Electronics ride on a water-cooled welding head, and this part carries them and leads their heat into the head; 400 a year. From the middle of a scanner amplifier, 54 by 44 mm with M3 ears at x ±32, the head's edge is at x −2, rounded by 2 mm; its flat side begins at x 0 and has M4 threads at x 8 and 26, z 16 and −26 mm, and a sunk 14 mm plug at x 46, z −18. A circuit board above the amplifier stands on M3 posts at ±34 and ±25. The amplifier's three 8 mm plugs point at the head's side, at (−9, 15), (−9, 1) and (−20, 8); a 7 mm lead and three 1.6 mm cores also come through. A cover with an opening of 86 by 74 mm, its corners rounded by 6.5 mm, from x −41 to 45 and z −40 to 34, slips over it, with M3 screws 4 mm from the head's face, at x −22 and 26 above, −14 and 34 below.

Heat wants a solid path, and the cover wants threads in the edge. Both point to a thick plate, so I mill it from 6061, 8 mm thick, and anodise it. Sheet of 2 or 3 mm couldn't take M3 in its edge.

The plate is 85.6 by 73.6 mm, 0.2 mm inside the cover all round, and so locates it. About 45 mm of its length lies flat on the head, some 3,100 mm² of contact without the screw holes and the head's plug. The other 41 mm overhangs on purpose: the three plug holes, 8.5 mm each, and the two bushed lead holes, 10 and 6 mm, all open beside the head, where cables can reach them.

Four M4 heads are sunk 4.5 mm, so the amplifier sits flat above them, and 3.5 mm remains underneath. Two M3 threads in the top edge and two in the bottom, at mid-thickness, hold the cover.

The part in CadQuery (millimetres):

```python
"""Driver plate. The amplifier's middle is at x 86, z -88, on the face y -72; the head's face is y -64."""

import cadquery as cq

PITCH = {3: 0.5}
CORE = {3: 2.5}  # tap drills
CLEAR = {4: 4.5}
SINK = {4: 8}
POINT = 0.6  # height of a drill's point, in radii


def grid(us, vs):
    return [(u, v) for u in us for v in vs]


BODY_NEAR = -64
DRIVER_BOX = (42, 134, -131, -51)
DRIVER_WALL = 3
DRIVER_PLATE_THICK = 8
DRIVER_ROOM_RADIUS = 6.5
DRIVER_GAP = 0.2
X0, X1, Z0, Z1 = (
    at + way * (DRIVER_WALL + DRIVER_GAP) for at, way in zip(DRIVER_BOX, (1, -1, 1, -1))
)
DRIVER_SEAT = BODY_NEAR - DRIVER_PLATE_THICK
DRIVER_HEADS = DRIVER_SEAT + 4.5
DRIVER_SCREWS, DRIVER_CABLE = grid((94, 112), (-72, -114)), (60, -121)
DRIVER_EDGE_SCREWS = grid((72, 120), (BODY_NEAR - DRIVER_PLATE_THICK / 2,))
DRIVER_TOP_SCREWS = grid((64, 112), (DRIVER_EDGE_SCREWS[0][1],))
DRIVER_BUSH_D, SENSOR_BUSH_D, SENSOR_LEADS = 10, 6, (80, -122)
HEAD_BOARD_AT = (86, -88)
HEAD_BOARD_HOLES = grid((-34, 34), (-25, 25))
SCANNER_EARS = [(-32, 0), (32, 0)]
SCANNER_SOCKETS, SCANNER_SOCKET_D = [(-9, 15), (-9, 1), (-20, 8)], 8  # they reach through the plate: the two galvanometers; supply and command

seat = cq.Workplane("XZ", origin=(0, DRIVER_SEAT, 0))
head_board = cq.Workplane("XZ", origin=(HEAD_BOARD_AT[0], DRIVER_SEAT, HEAD_BOARD_AT[1]))

piece = (
    cq.Workplane("XZ", origin=((X0 + X1) / 2, BODY_NEAR, (Z0 + Z1) / 2))
    .rect(X1 - X0, Z1 - Z0)
    .extrude(DRIVER_PLATE_THICK)
    .edges("|Y")
    .fillet(DRIVER_ROOM_RADIUS - DRIVER_GAP)
)

piece = (
    piece.copyWorkplane(seat)
    .pushPoints(DRIVER_SCREWS)
    .cboreHole(CLEAR[4], SINK[4], DRIVER_HEADS - DRIVER_SEAT)
    .pushPoints([DRIVER_CABLE])
    .hole(DRIVER_BUSH_D)
    .pushPoints([SENSOR_LEADS])
    .hole(SENSOR_BUSH_D)
)

piece = (
    piece.copyWorkplane(head_board)
    .pushPoints(SCANNER_SOCKETS)
    .hole(SCANNER_SOCKET_D + 0.5)
    .pushPoints(HEAD_BOARD_HOLES + SCANNER_EARS)
    .hole(3)
)

# blind M3 holes in the top and bottom edges
core = CORE[3] / 2
low = -6
end = low - 2 * PITCH[3]
tap = (
    cq.Workplane("XZ")
    .polyline([(0, 0), (1.5, 0), (1.5, low), (core, low), (core, end), (0, end - POINT * core)])
    .close()
    .revolve(360, (0, 0), (0, 1))
)
tap_up = tap.rotate((0, 0, 0), (1, 0, 0), 180)

for x, y in DRIVER_TOP_SCREWS:
    piece = piece.cut(tap.translate((x, y, Z1)))
for x, y in DRIVER_EDGE_SCREWS:
    piece = piece.cut(tap_up.translate((x, y, Z0)))

result = piece
```
